- A breaker of 1.2 kg clips onto this part, which slides up and down the front of a busbar adapter and is fixed at the chosen height.
- Breaker side: top-hat profile to IEC 60715, 35 mm over the flanges, 7.5 mm high, flanges 1 mm thick.
- Adapter side: two upright ribs, x ±17 to ±23, front faces at y 0. Each outer flank has a groove from y 5.8 to 8, down to x ±21.8. A deck lies at y 8.
- Fixing: one 2.5 x 8 mm screw into 2 mm holes at x ±20, 5 mm apart along the ribs. Height steps of 1.5 mm or finer.
- The ribs are free over 135 mm; travel must be at least 70 mm. Width 60 mm at most.
- Neighbours: a key can join this part to the one alongside. Its T-slot in each side, 3 mm below the rail's centre, is open to the rear, 2.5 mm deep and 9 mm long, 6.6 mm wide at the head and 3.2 mm at the neck.
- Loads: 200 N forward pull, 59 N along the ribs.
- It stands near live parts at up to 55 °C, and should leave no metal to earth.
- 30,000 a year.

A metal rail would be exposed metal near live parts, so I mould this one in PA6-GF30 V0. Its webs are about 3 mm thick, which narrows the trough to 20.5 mm. Outside it keeps the standard profile.

Skirts pass outside the ribs, and ten lips reach 1 mm into the grooves. Two legs run down to 39 mm below the rail's centre. They spread the lips over 52 mm of height, which steadies a breaker that tries to tilt. A window over each lip lets the slides form it. The whole part is 56.5 mm long and leaves 78.5 mm of travel.

The screw holes lie 5, -2.5, -21.25 and -28.75 mm from the centre. Against a 5 mm pitch, that gives steps of 1.25 mm. Without its tapered tip, the screw bears 59 / (2.5 x 4.4) = 5.4 MPa on the rib.

The flanges' backs have only 0.15 degree of draft, to hold their thickness. Three crush ribs, 0.1 mm high, keep the breaker from sliding sideways.

The model, in CadQuery:

```python
"""Rail."""

import cadquery as cq

SIDES = (-1, 1)
DRAFT, WALL, PLAY = 0.5, 2, 0.2
HALF = 27
DECK = 8
RIB_OUT = 23
RIB_X = 20
GROOVE_X, GROOVE_Y = 21.8, 5.8
KEYWAYS, KEY_NECK, KEY_HEAD, KEY_LENGTH = ((116, 2.5), (16, 5)), 3.2, 6.6, 9  # z on the adapter, and depth; this part takes only the first depth
RAIL_W = 35
RAIL_H = 7.5
HAT_W = 27
LIP_T = 1
PLATE_T, TROUGH_W, TROUGH_Y, LEG_IN, LEG_END = 2.5, 20.5, -4.3, 15, -39
RAIL_HOLES = (5, -2.5, -21.25, -28.75)  # staggered for steps of 1.25
COUNTERBORE, SCREW_SEAT = 6, -1.2
RAIL_WINDOWS = ((10, 16), (2.5, 8.5), (-16, -10), (-23.5, -17.5), (-36.3, -26.3))
RAIL_POCKETS = (((24, 25.6), (1.8, 10)), ((17, 25.6), (8.8, 10)), ((17, 21.7), (-10, -6.4)), ((17, 25.6), (-10, -8.6)))


def block(xs, zs, y0, y1):
    """A pad or pocket that spans xs and zs at y0 and narrows toward y1."""
    return (
        cq.Workplane("XZ", origin=(sum(xs) / 2, y0, sum(zs) / 2))
        .rect(xs[1] - xs[0], zs[1] - zs[0])
        .extrude(y0 - y1, taper=DRAFT)
    )


def pair(xs, zs, y0, y1):
    """The same block on the right and on the left."""
    return block(xs, zs, y0, y1).mirror("YZ", union=True)


def profile(points, x0, x1, angle=0):
    """An outline of (y, z) points, extruded from x0 to x1."""
    return cq.Workplane("YZ", origin=(x0, 0, 0)).polyline(points).close().extrude(x1 - x0, taper=angle)


def pins(places, y0, y1, d):
    """Round pegs or holes at each (x, z) place, from y0 to y1."""
    return cq.Workplane("XZ", origin=(0, y0, 0)).pushPoints(places).circle(d / 2).extrude(y0 - y1)


front, edge, skirt, rear = -PLATE_T - RAIL_H, RAIL_W / 2, RIB_OUT + PLAY, DECK - PLAY

# Plate with two legs, and the hat in front of it
leg = (
    cq.Workplane("XZ", origin=((LEG_IN + HALF) / 2, -PLATE_T, LEG_END / 2))
    .placeSketch(cq.Sketch().rect(HALF - LEG_IN, -LEG_END).vertices("<Y").fillet(2))
    .extrude(-PLATE_T - rear, taper=DRAFT)
)
hat = (
    cq.Workplane("XZ", origin=(0, -PLATE_T, 0))
    .placeSketch(cq.Sketch().rect(2 * HALF, RAIL_W).vertices().fillet(0.8))
    .extrude(RAIL_H, taper=DRAFT)
)
rail = (
    block((-HALF, HALF), (-edge, edge), -PLATE_T, rear)
    .union(leg)
    .union(leg.mirror("YZ"))
    .union(hat)
    .cut(block((-HALF - 1, HALF + 1), (-TROUGH_W / 2, TROUGH_W / 2), front, TROUGH_Y))
)
rail = rail.edges("|X").edges("<Y").filter(lambda e: abs(e.Center().z) < HAT_W / 2).fillet(1)

# Skirts outside the ribs; a lip under each window runs in the rib's groove
rail = rail.cut(block((-skirt, skirt), (LEG_END - 1, edge + 1), rear, 0))
for z0, z1 in RAIL_WINDOWS:
    window = profile(
        [(-PLAY, z0), (GROOVE_Y + 0.3, z0), (GROOVE_Y + 0.3, z1), (-PLAY, z1)], HALF, GROOVE_X, DRAFT
    )
    rail = rail.union(pair((GROOVE_X + PLAY, skirt + 1), (z0 + 0.3, z1 - 0.3), GROOVE_Y, rear))
    rail = rail.cut(window).cut(window.mirror("YZ"))

groove = [(front + LIP_T, edge + 1), (front + LIP_T, HAT_W / 2 + 0.4), (front + 2, HAT_W / 2 - 0.3),
          (-PLATE_T, HAT_W / 2 - 0.3), (-PLATE_T, edge + 1)]
# The lip's back has only the draft that its tolerance of 0.04 allows
back, root = front + LIP_T - 0.04, HAT_W / 2 + 0.5
lip_back = [(back, root), (back, edge + 1), (front + 2, edge + 1), (front + 2, root)]
for side in SIDES:
    for up in SIDES:
        rail = rail.cut(profile([(y, up * z) for y, z in groove], side * HALF, 0, DRAFT))
        rail = rail.cut(profile([(y, up * z) for y, z in lip_back], side * HALF, 0, 0.15))

# A T-slot in each rear edge, for the key that joins a neighbour
key_z, deep = -3, KEYWAYS[0][1]
for width, length, out in ((KEY_HEAD, WALL, 1), (KEY_NECK, KEY_LENGTH, 1), (KEY_HEAD, KEY_LENGTH, -deep / 2)):
    rail = rail.cut(pair((HALF - deep, HALF + out), (key_z - width / 2, key_z + width / 2), rear, rear - length))

rail = rail.cut(block((-LEG_IN, LEG_IN), (-11, 11), 0, -2))  # coring

# Screw holes, and the coring round their bosses
holes = [(side * RIB_X, z) for side in SIDES for z in RAIL_HOLES]
rail = rail.cut(pins(holes, 0, TROUGH_Y, 3)).cut(pins(holes, SCREW_SEAT, TROUGH_Y, COUNTERBORE))
for xs, zs in RAIL_POCKETS:
    rail = rail.cut(pair(xs, zs, TROUGH_Y, TROUGH_Y + 3))
rail = rail.cut(pins([(0, 0)], TROUGH_Y, TROUGH_Y + 0.4, 18))

for x in (-17, 0, 17):  # crush ribs keep the breaker from sliding
    rail = rail.union(profile([(front, 12), (front - 0.1, 12.5), (front, 16)], x - 0.3, x + 0.3))

result = rail
```
